This is the left upper arm of a wind-up dancing toy. A driven pin rocks it, and it carries the forearm.

Datum: shoulder axis; x outward, y up, z forward from the torso's middle.

- Shoulder post: 3.3 mm across, slightly tapered. Free length from z 6.4 to 9.9.
- Drive pin: 2.4 mm across, z 6.9 to 8.8. It circles through (-4.5, -9.0), (-3.8, -8.4), (-4.5, -6.2) and (-5.4, -6.8).
- Motion: 3 to 15° above horizontal; 5° with the pin at (-5.1, -7.9).
- Torso front: inner face at z 9.9, falling to 8.5 between y -8.2 and -13.2.
- Torso side: reaches out to x 3.2. The arm leaves through an opening in it, from z 6.4 to 9.9 and from y -3.4 upward.
- Elbow: 18.9 mm from the shoulder. The forearm's eye and its 7.1 mm tail, which points back toward the shoulder, fill z 6.7 to 8.4. A 1.5 mm knurled steel pin comes from behind and ends at z 11.6.
- The forearm leaves a round pocket 7.45 mm across in front of its eye.
- Load: about 20 N on the drive pin if the hand is held at full wind.
- Indoor use, in sight; 300,000 a year.

The arm is seen, so it is moulded in glossy ABS, in one piece with its drive lever.

The lever is a tail hanging from the shoulder eye, with a closed slot 2.55 mm wide, 0.15 over the pin. The pin travels about 3 mm along it, and the slot's end centres are 3.55 mm apart. Rims of 1.3 mm stand on both sides. The tail thins toward its end, where the torso's front slopes in.

The eye is 3.3 mm long, which leaves 0.1 mm at each face and keeps the arm from wobbling.

Outside the torso the arm has to pass in front of the forearm's tail. Its middle therefore leans forward by 2 mm and is there by x = 10.6, so its back lies at about z 8.7, clear of the tail at 8.4.

At the elbow a dome 6.9 mm across sits in the forearm's pocket. It gives the steel pin 3 mm of blind hole, 0.02 mm under the pin's size, so no metal shows in front.

The model, in build123d:

```python
"""Left upper arm."""

import functools
import math
from build123d import *

FINE_PLAY = 0.15
KNURLED = 0.02
DRAFT = 1.0
LEAST_DRAFT = 0.5
LEAD = 0.3  # lead-in of pegs and holes
SHOULDER = (10.0, 77.8)
ARBOR = (0.0, 62.2)
UPPER_ARM = 18.9
LEFT, RIGHT = 1, -1
ARM_POSE = {LEFT: 5.0, RIGHT: 35.9}
CRANK_POSE = 220.0
POST_D = 3.3
FORK_LAYER = (7.1, 9.5)
ARM_LAYER = (6.5, 9.8)
EYE_R, DOME_R, DOME_BASE, DOME_TOP = 2.7, 3.45, 8.6, 12.6
UPPER_ARM_ROWS = [(0.6, -2.1, 2.45, 1.75, 1.0), (3, -1.9, 3.5, 1.8, 1.0), (6, -1.4, 4.05, 1.9, 1.0), (10.5, -1.2, 4.15, 2.0, 1.0),
                  (14.7, -1.75, 3.65, 2.0, 1.0), (17.8, -2.5, 2.9, 1.9, 1.0)]
ARM_MID, ARM_LEAN, ARM_BEND = 7.7, 2.0, (3.6, 10.6)
ELBOW_LAYER = (6.7, 8.4)
ELBOW_PIN_D = 1.5
ELBOW_PIN_L = 5.0
THROW = 1.4
ECCENTRIC_THROW = 1.5
GUIDE = (0.0, 64.6)
ARM_FORK = {LEFT: ((5.5, -4.2), 89, (-1.25, 2.3)), RIGHT: ((-5.4, -3.8), 128, (-0.5, 2.55))}
ARM_PIN_D = 2.4
PRONG = 1.3
FORK_SLOPE = ((8.3, FORK_LAYER[1]), (13.0, 8.5))  # (from the shoulder, front): the tail thins out where the torso's front slopes in
MODULE = 0.3
MAIN_TEETH, FIRST_TEETH, OUTPUT_TEETH, WHEEL_TEETH, PINION_TEETH = 40, 9, 32, 31, 8
GEAR_PIN_X = MODULE * (WHEEL_TEETH + PINION_TEETH) / 4
GEAR_PIN_Y = math.sqrt((MODULE * (MAIN_TEETH + FIRST_TEETH) / 2) ** 2 - GEAR_PIN_X ** 2)
OUTPUT_Y = GEAR_PIN_Y + math.sqrt((MODULE * (OUTPUT_TEETH + FIRST_TEETH) / 2) ** 2 - GEAR_PIN_X ** 2)


def polar(r, angle, about=(0, 0)):
    return about[0] + r * math.cos(math.radians(angle)), about[1] + r * math.sin(math.radians(angle))


def turned(*points):
    """A solid of revolution about z, through (r, z)."""
    return Solid.revolve(Face(Wire.make_polygon([(r, 0, z) for r, z in points])), 360, Axis.Z)


def peg(d, root, tip, lead=LEAD, draft=0.0):
    """A post that narrows toward its chamfered tip."""
    r = d / 2 - abs(tip - root) * math.tan(math.radians(draft))
    return turned((0, root), (d / 2, root), *([(r, tip - math.copysign(lead, tip - root))] if lead else []), (r - lead * 0.7, tip), (0, tip))


def hole(d, mouth, floor, lead=LEAD, draft=0.0):
    """A hole with a lead-in at its mouth."""
    r = d / 2 - abs(floor - mouth) * math.tan(math.radians(draft))
    return turned((0, mouth), (d / 2 + lead * 0.6, mouth), (d / 2, mouth + math.copysign(lead, floor - mouth)), (r, floor), (0, floor))


def prism(face, z0, z1, draft=0.0):
    """A face of the xy plane raised from z0 to z1; it narrows toward z1 by the draft."""
    face = face.faces()[0].moved(Pos(0, 0, z0))
    if (face.normal_at().Z > 0) != (z1 > z0):
        face = -face
    return Solid.extrude_taper(face, (0, 0, z1 - z0), draft) if draft else Solid.extrude(face, (0, 0, z1 - z0))


def bar(a, ra, b, rb=None):
    """Two round ends and the tangents between them."""
    rb = ra if rb is None else rb
    way = math.degrees(math.atan2(b[1] - a[1], b[0] - a[0]))
    turn = math.degrees(math.acos((ra - rb) / math.dist(a, b)))
    a0, a1, b0, b1 = polar(ra, way + turn, a), polar(ra, way - turn, a), polar(rb, way - turn, b), polar(rb, way + turn, b)
    return Face(Wire([Edge.make_three_point_arc(a0, polar(ra, way + 180, a), a1), Edge.make_line(a1, b0),
                      Edge.make_three_point_arc(b0, polar(rb, way, b), b1), Edge.make_line(b1, a0)]))


def pin_slot(a, b, d, mouth, floor):
    """A slot for a pin of that diameter, with a lead-in at its mouth."""
    r = (d + FINE_PLAY) / 2
    return prism(bar(a, r, b), mouth, floor) + prism(bar(a, r + 0.15, b), mouth, mouth + math.copysign(0.25, floor - mouth), 37)


def blended(rows, count):
    """Rows at even steps on smooth curves through the given ones, which they never overshoot."""
    steps = [math.dist(a[:5], b[:5]) for a, b in zip(rows, rows[1:])]
    rates = [[(v - u) / h for u, v in zip(a, b)] for a, b, h in zip(rows, rows[1:], steps)]
    slopes = [rates[0], *([2 * p * q / (p + q) if p * q > 0 else 0 for p, q in zip(a, b)] for a, b in zip(rates, rates[1:])), rates[-1]]
    out = []
    for i in range(count):
        s, k = i * sum(steps) / (count - 1), 0
        while k < len(steps) - 1 and s > steps[k]:
            s, k = s - steps[k], k + 1
        t, h = s / steps[k], steps[k]
        out.append([(1 + 2 * t) * (1 - t) ** 2 * a + t * (1 - t) ** 2 * h * p + t * t * (3 - 2 * t) * b + t * t * (t - 1) * h * q
                    for a, b, p, q in zip(rows[k], rows[k + 1], slopes[k], slopes[k + 1])])
    return out


def on_oval(squareness, angle):
    """A point of a unit oval: squareness 2 is a circle, 3 is nearly a rounded square."""
    u, v = polar(1, angle - 90)
    size = (abs(u) ** squareness + abs(v) ** squareness) ** (1 / squareness)
    return u / size, v / size


def oval(squareness):
    return [on_oval(squareness, angle) for angle in range(0, 360, 12)]


def loop(points):
    """A smooth closed curve through the points, in two halves of unlike pace, which a loft then pairs half by half."""
    points, half = [Vector(*p) for p in points], len(points) // 2
    ways = [(points[k + 1] - points[k - 1]) * (2 / 3) - (points[k + 2] - points[k - 2]) / 12 for k in (0, half)]
    return Wire([Edge.make_spline(run, [way / pace for way in ends], parameters=[pace * k for k in range(half + 1)], scale=False)
                 for run, ends, pace in ((points[:half + 1], ways, 1), (points[half:] + points[:1], ways[::-1], 2))])


def limb(rows, mid, count=14, squareness=2.3):
    """A smooth bar through rows (x, y of one edge, x, y of the other, forward, back, dish, groove), widest at z = mid(x)."""
    sections = []
    for x0, y0, x1, y1, forward, back, *hollows in blended(rows, count):
        dish, groove = hollows or (0, 0)
        points = []
        for u, v in oval(squareness):
            x, y, dip = x0 + (x1 - x0) * (u + 1) / 2, y0 + (y1 - y0) * (u + 1) / 2, math.cos(min(abs(u) / 0.8, 1) * math.pi / 2) ** 2
            points.append((x, y, mid(x) + (forward * v - dish * dip if v > 0 else back * v + groove * dip)))
        sections.append(loop(points))
    return Solid.make_loft(sections)


def along_x(rows):
    return [(x, y0, x, y1, *rest) for x, y0, y1, *rest in rows]


def dome(r, base, shoulder, top):
    """A barrel with a domed end."""
    crown = Edge.make_spline([Vector(r, 0, shoulder), Vector(0.7 * r, 0, shoulder + 0.68 * (top - shoulder)), Vector(0, 0, top)],
                             tangents=[Vector(-0.05, 0, 1), Vector(-1, 0, 0)])
    corners = [(0, 0, top), (0, 0, base), (r + (shoulder - base) * math.tan(math.radians(DRAFT)), 0, base), (r, 0, shoulder)]
    return Solid.revolve(Face(Wire([crown, *(Edge.make_line(a, b) for a, b in zip(corners, corners[1:]))])), 360, Axis.Z)


def handed(part, side):
    return part if side == LEFT else part.mirror(Plane.YZ)


CRANK = (0.0, ARBOR[1] + OUTPUT_Y)
CRANK_PIN, ECCENTRIC = polar(THROW, CRANK_POSE, CRANK), polar(-ECCENTRIC_THROW, CRANK_POSE, CRANK)
SLIDER_ROCK, ROD_ROCK = (-math.degrees(math.atan(x / (y - GUIDE[1]))) for x, y in (CRANK_PIN, ECCENTRIC))


def placed(point, origin, angle):
    """A point of a piece that stands at origin, turned by angle."""
    return polar(point[1], angle + 90, polar(point[0], angle, origin))


def drawn(point, origin, angle):
    """Where a point lies in a piece that stands at origin, turned by angle."""
    return placed((point[0] - origin[0], point[1] - origin[1]), (0, 0), -angle)


def on_slider(point):
    return placed(point, CRANK_PIN, SLIDER_ROCK)


def sided(point, side):
    return side * point[0], point[1]


def fork_slot(fork, pivot, angle, side=LEFT):
    """The ends of a fork's slot, as drawn in its left-hand lever, which stands on pivot at angle."""
    pin, way, ends = fork
    return [drawn(sided(polar(s, way, on_slider(pin)), side), pivot, angle) for s in ends]


def arm_mid(x):
    """The upper arm leans forward once it has left the torso."""
    t = min(max((x - ARM_BEND[0]) / (ARM_BEND[1] - ARM_BEND[0]), 0), 1)
    return ARM_MID + ARM_LEAN * t * t * (3 - 2 * t)


ELBOW_PIN_Z = ELBOW_LAYER[0] - 0.1


@functools.cache
def make_upper_arm(side):
    low, high = fork_slot(ARM_FORK[side], SHOULDER, ARM_POSE[side], side)
    rim = (ARM_PIN_D + FINE_PLAY) / 2 + PRONG
    with BuildPart() as arm:
        add(limb(along_x(UPPER_ARM_ROWS), arm_mid, 18))
        with Locations((UPPER_ARM, 0)):
            add(turned((0, 10.3), (DOME_R + 0.05, 10.3), (DOME_R + 0.9, DOME_TOP), (0, DOME_TOP)), mode=Mode.SUBTRACT)
            add(dome(DOME_R, DOME_BASE, 10.2, DOME_TOP))
            add(hole(ELBOW_PIN_D - KNURLED, DOME_BASE, ELBOW_PIN_Z + ELBOW_PIN_L), mode=Mode.SUBTRACT)
        add(peg(2 * EYE_R, *ARM_LAYER, 0))
        # The slotted tail
        tail = prism(bar(low, rim, high), *FORK_LAYER) + prism(bar((0, 0), EYE_R - 0.5, high, rim - 0.5), *FORK_LAYER)
        add(tail & turned((0, 0), (FORK_SLOPE[1][0] + 2, 0), (FORK_SLOPE[1][0] + 2, FORK_SLOPE[1][1]), *reversed(FORK_SLOPE), (0, FORK_LAYER[1])))
        add(pin_slot(low, high, ARM_PIN_D, *FORK_LAYER), mode=Mode.SUBTRACT)
        add(hole(POST_D + FINE_PLAY - 0.05, *ARM_LAYER, 0.2, LEAST_DRAFT), mode=Mode.SUBTRACT)
    return handed(arm.part, side)


result = make_upper_arm(LEFT)
```
